We need a pin for the door hinges of a cleanroom chamber, 1,200 a year. It stands upright and must never work its way up or drop out, whatever the door does. Nobody has to take it out again: a door comes off by unscrewing its hinges.

The hinge is 50 mm long. Its fixed half has three knuckles with a 5.0 mm bore, two of them at the ends, and holds the pin still. The moving half has two knuckles between them, bored 5.3 mm, which turn on the pin. All knuckles are 10 mm across or slightly more.

The door weighs 17 kg, which rests from knuckle to knuckle. Its overhang of 490 mm, on outer hinges 820 mm apart, pulls sideways on a pin with 100 N. The hinge is wiped with 70% isopropanol and gets no regular oiling.

A head at each end holds the pin without a clip or a thread. It is 304 stainless wire, 5 mm thick, cut to length and cold headed at one end. It goes through the assembled hinge, and its tail is then peened into the second head.

The shank is 50 mm between the heads, the length of the hinge. It fits the fixed knuckles and leaves 0.15 mm all round in the moving ones.

Each head is 7 mm across and 1 mm thick. It laps the end knuckle by 1 mm all round and stays well inside its 10 mm outline. It takes only 2 mm of wire (7² / 5² x 1), little enough to peen. The first head's outer edge has a 0.3 mm chamfer, so it doesn't catch wiping cloths.

Strength decides nothing here: 100 N on one section of 19.6 mm² is 5 MPa.

The model, in OpenSCAD:

```openscad
// Hinge pin.

$fn = 96;

HINGE_L = 50;
PIN_D = 5;
PIN_HEAD = 7;
PIN_HEAD_T = 1;
PIN_LEAD = 0.3;
peened = true;

tail = peened ? PIN_HEAD : PIN_D;
tail_t = PIN_HEAD_T * pow(PIN_HEAD / tail, 2);

// Half sections, as [radius, z]
tail_profile = peened
    ? [[0, -tail_t], [tail / 2, -tail_t], [tail / 2, 0], [PIN_D / 2, 0]]
    : [[0, -tail_t], [tail / 2 - PIN_LEAD, -tail_t], [tail / 2, -tail_t + PIN_LEAD]];

head_profile = [
    [PIN_D / 2, HINGE_L],
    [PIN_HEAD / 2, HINGE_L],
    [PIN_HEAD / 2, HINGE_L + PIN_HEAD_T - PIN_LEAD],
    [PIN_HEAD / 2 - PIN_LEAD, HINGE_L + PIN_HEAD_T],
    [0, HINGE_L + PIN_HEAD_T]
];

module pin() {
    rotate_extrude()
        polygon(concat(tail_profile, head_profile));
}

pin();
```
